A robot's wheel hub turns in two deep-groove ball bearings, 25 × 52 × 15 mm. A locknut on the hub shaft clamps both inner rings against a shoulder, and something must hold those rings apart.

- Shaft seat: 25.01 mm diameter, running through both bearings.
- Facing sides of the inner rings: 12 mm apart, 33.6 mm outside diameter.
- The outer rings are held 12 mm apart by another part. Any difference between the two lengths loads the balls.
- Clamping force: up to 10 kN, constant.
- Turns with the shaft, in grease, behind a seal.
- Quantity: 120 a year.

The locknut's force has to go from ring to ring without touching the balls, so the part is a plain sleeve, 12 mm long. Its outside is 32 mm, just under the rings' 33.6, and stays clear of cages and shields. The 25.2 mm bore slides over the 25.01 mm seat without being a fit of its own, since the clamped faces hold it.

That leaves a 3.4 mm wall and π/4 × (32² − 25.2²) = 305 mm² of section. At 10 kN the stress is 33 MPa, which mild steel carries easily. Grease and the seal make plating unnecessary.

It is turned from tube, which saves drilling out a core. Length and parallel faces are what matter; it should be matched to the length between the outer rings.

The model, in build123d:

```python
"""Inner spacer."""

import math
from build123d import *

HUB_BEARING = (25, 52, 15, 33.6)  # 6205: bore, outside, width, inner ring
HUB_SPACER = 12
INNER_SPACER = (HUB_BEARING[0] + 0.2, 32)


def oblong(u0, u1, v0, v1, radius=0):
    return [(u0, v0, radius), (u1, v0, radius), (u1, v1, radius), (u0, v1, radius)]


def outline(points, inset=0):
    """A polygon; a third number rounds that corner."""
    turning = sum(a[0] * b[1] - b[0] * a[1] for a, b in zip(points, [*points[1:], points[0]]))
    with BuildSketch() as sketch:
        Polygon(*[p[:2] for p in (points if turning > 0 else points[::-1])], align=None)
        for radius in {p[2] for p in points if len(p) > 2 and p[2]}:
            corners = [p[:2] for p in points if len(p) > 2 and p[2] == radius]
            fillet([v for v in sketch.vertices() if any(math.dist((v.X, v.Y), c) < 1e-4 for c in corners)], radius)
        if inset:
            offset(amount=-inset, kind=Kind.INTERSECTION)
    return sketch.sketch


def turned(profile, mode=Mode.ADD):
    """Revolves (radius, z) points about Z."""
    revolve(Plane.XZ * outline(profile), Axis.Z, mode=mode)


def make_ring(bore, outside, length):
    with BuildPart() as ring:
        turned(oblong(bore / 2, outside / 2, 0, length))
    return ring.part


result = make_ring(*INNER_SPACER, HUB_SPACER)
```
